Five mains power devices in a server supply are screwed to this sink, which stands on the circuit board in a stream of air along its length and must stay below 100 °C with up to 40 W and air at about 45 °C. Measured from the devices' mounting face, the board's top and the sink's mid-length (mm), their M3 screws sit 17.4 up, at -31.5, -18.5, 0, 18.5 and 32 along, and end 4.5 to 5.3 behind the face; the outermost bodies reach -37.5 and 37.3, and their live lead holes begin 1.25 in front of the face. A choke stands 19.5 behind the face, a transformer 42 from mid-length and an insulating film 27.7 up; under the film an air baffle's flange lies 27.2 up, from 28 along, and its sheet hangs at 39.5 along, down to 25.9 up; the sink is soldered to the board, at the bus's negative potential, and 200,000 are made a year.

The section is constant along the air, so 6063-T6 is extruded, sawn to 76 mm, drilled, tapped and tumbled. That length just backs the outermost devices.

A 4 mm web takes the M3 threads. Eight 1 mm fins at 3.2 mm pitch reach back to 17.5 mm from the face, 2 mm short of the choke. At screw height the gap between fins widens to 3.6 mm, so that the screws' ends have room. The top is 26.6 mm up, 1.1 mm under the film and 0.6 mm under the baffle's flange.

The fins' sides offer about 160 cm². I estimate 0.84 W/K for the whole sink in this air, so 40 W lifts it 48 K, to about 93 °C; that is to be tested.

The web ends 4.5 mm above the board, and the foot below it is set back 2.5 mm. That keeps 3.75 mm between the foot and the nearest live lead hole. Two 2 mm holes in the foot take pressed solder pins, since aluminium itself won't solder.

CAD program (CadQuery, mm):

```python
"""Mains heat sink. The devices lie on x = 0, the foot on z = 0."""

import cadquery as cq

M3 = 3
FIN = 1
FIN_PITCH = 3.2
PIN_D = 2
PIN_GRIP = 3.5
MAINS_SINK = dict(x=47, y=80, length=76, web=4, depth=17.5, lift=4.5, setback=2.5)  # its foot stands back from the devices' pads
CLAMP_Z, CLAMP_GAP = 17.4, 3.6  # the devices' screws end between two fins
MAINS_FINS = [CLAMP_Z + k * ((CLAMP_GAP + FIN) / 2 + n * FIN_PITCH) for k, count in ((-1, 5), (1, 3)) for n in range(count)]
MAINS_PINS = [(-MAINS_SINK["setback"] - MAINS_SINK["web"] / 2, y) for y in (-34, 26)]
STAGE_X = 24  # the transformer's x in the supply
PARTS = {
    "Q1": ("Boost switch", MAINS_SINK["x"], 48.5), "Q2": ("Switch", MAINS_SINK["x"], 98.5), "Q3": ("Switch", MAINS_SINK["x"], 112),
    "D2": ("Boost diode", MAINS_SINK["x"], 61.5), "D1": ("Bridge", MAINS_SINK["x"], 80),
    "L1": ("Filter choke", 66.5, 60.3), "L2": ("Boost choke", 15.5, 54.5), "C1": ("Bulk capacitor", 68, 105.5),
    "T1": ("Transformer", STAGE_X, 139), "T2": ("Standby transformer", 73.6, 149.5),
}
CLAMPED = [ref for ref, (name, x, y) in PARTS.items() if x == MAINS_SINK["x"]]

web, depth, lift, setback = (MAINS_SINK[size] for size in ("web", "depth", "lift", "setback"))
half_length = MAINS_SINK["length"] / 2

sink = (
    cq.Workplane("XZ")
    .moveTo(-web, lift)
    .rect(web, max(MAINS_FINS) + FIN / 2 - lift, centered=False)
    .extrude(half_length, both=True)
)
foot = (
    cq.Workplane("XZ")
    .moveTo(-setback - web, 0)
    .rect(web, sorted(MAINS_FINS)[1] + FIN / 2, centered=False)
    .extrude(half_length, both=True)
)
fins = (
    cq.Workplane("XZ")
    .pushPoints([(-depth, z - FIN / 2) for z in MAINS_FINS])
    .rect(depth - web, FIN, centered=False)
    .extrude(half_length, both=True)
)
screws = (
    cq.Workplane("YZ")
    .pushPoints([(PARTS[ref][2] - MAINS_SINK["y"], CLAMP_Z) for ref in CLAMPED])
    .circle(M3 / 2)
    .extrude(-web)
)
pins = cq.Workplane("XY").pushPoints(MAINS_PINS).circle(PIN_D / 2).extrude(PIN_GRIP + 1)

result = sink.union(foot).union(fins).cut(screws).cut(pins)
```
